Cuffs on a leg exoskeleton snap on without tools: three studs enter this piece, and a sprung slide behind it catches their heads. It is needed 80 times a year, at thigh and calf, left and right.

From the middle of the piece, across and up:

- Studs: 9.8 mm in diameter, at (0, 26), (−12, −10) and (12, −10).
- Seat: four M4 threads at (±12.5, −26) and (±12.5, 20).
- Slide: 2.5 mm thick, 39 mm wide, from −38 to 32.5, with a tab below. It lies on the seat and moves 3 mm up. It has 9 mm wide slots around the screws and a window in the middle, 4.5 mm wide, from −12 to 15.
- Spring: 4 mm in diameter, 22 mm long, pushing the slide down from a fixed end at 10.
- The cuff's face lies 6.2 mm from the seat.
- Load: 450 N forward, 77 mm out from the cuff side.

The slide has to stay free while the screws are tight. So I mill a lane 2.8 mm deep in the back for the 2.5 mm slide, and leave 8 mm bosses standing in it around the screws. The bosses bear on the seat and take the clamping force.

The plate is 6 mm thick, which leaves 0.2 mm to the cuff and 3.2 mm of metal over the lane. Over the spring, which needs a groove 4.3 mm deep, it leaves 1.7 mm. The load tips the cuff with 450 × 0.077 = 35 N m about the plate's edge, 22 mm from the middle. The farthest stud then pulls with about 0.7 kN, which the slide passes to the lane's roof. 7075-T6 suits that thin section.

Stud holes are 10 mm with 1.2 mm funnels, since a helper finds them by feel. A small lug at 10 to 15 mm seats the spring and stops the slide. The shape is symmetrical, so one piece serves both legs.

The model, in OpenSCAD:

```openscad
/* Latch base. */

$fn = 96;
eps = 0.01;

CLEAR = 4.5;  // M4
SUNK_HEAD = 2.24;
BOSS_D = 8;
LATCH_BASE = [44, -38, 38.5];  // width, low y, high y
LATCH_T = 6;
LATCH_TRAVEL = 3;
LATCH_FUNNEL = 1.2;
LATCH_SCREWS = [for (x = [-12.5, 12.5], y = [-26, 20]) [x, y]];
LATCH_STUDS = [[0, 26], [-12, -10], [12, -10]];
LATCH_STUD = 10;
SLIDE = [39, -38, 32.5];  // width, low y, high y
SLIDE_T = 2.5;
LATCH_LUG = [10, 15];
LATCH_SPRING = [4, 22];
LANE_DEPTH = SLIDE_T + 0.3;

wide = LATCH_BASE[0];
low = LATCH_BASE[1];
high = LATCH_BASE[2];
lane = SLIDE[0] / 2 + 0.25;
half = LATCH_SPRING[0] / 2;

module plate_outline(r_low, r_high) {
    hull()
        for (side = [-1, 1]) {
            translate([side * (wide / 2 - r_low), low + r_low]) circle(r_low);
            translate([side * (wide / 2 - r_high), high - r_high]) circle(r_high);
        }
}

module oblong(x0, x1, y0, y1, radius) {
    offset(r = radius)
        offset(delta = -radius)
            translate([x0, y0]) square([x1 - x0, y1 - y0]);
}

module slab(z0, z1) {
    translate([0, 0, z0]) linear_extrude(z1 - z0) children();
}

module bosses(points, d, z0, z1) {
    for (p = points)
        translate([p[0], p[1], z0]) cylinder(d = d, h = z1 - z0);
}

module holes(points, d) {
    bosses(points, d, -eps, LATCH_T + eps);
}

// 90 degree cones, d across at z, in a face that looks up
module countersinks(points, d, z, depth) {
    for (p = points)
        translate([p[0], p[1], z - depth - eps])
            cylinder(r1 = d / 2 - depth - eps, r2 = d / 2 + eps, h = depth + 2 * eps);
}

difference() {
    union() {
        difference() {
            slab(0, LATCH_T) plate_outline(1, 6);
            slab(-eps, LANE_DEPTH)
                oblong(-lane, lane, low - 10, SLIDE[2] + LATCH_TRAVEL, 3.2);
            slab(-eps, 2 * half + 0.3)
                oblong(-half - 0.2, half + 0.2, LATCH_LUG[0] - LATCH_SPRING[1] - 2, LATCH_LUG[0], 1.1);
        }
        // seats the spring and stops the slide
        translate([-half, LATCH_LUG[0], 0])
            cube([2 * half, LATCH_LUG[1] - LATCH_LUG[0], LANE_DEPTH + eps]);
        bosses(LATCH_SCREWS, BOSS_D, 0, LANE_DEPTH + eps);
    }
    holes(LATCH_SCREWS, CLEAR);
    countersinks(LATCH_SCREWS, 4 * SUNK_HEAD, LATCH_T, 2 * SUNK_HEAD - 1);
    holes(LATCH_STUDS, LATCH_STUD);
    countersinks(LATCH_STUDS, LATCH_STUD + 2 * LATCH_FUNNEL, LATCH_T, LATCH_FUNNEL);
}
```
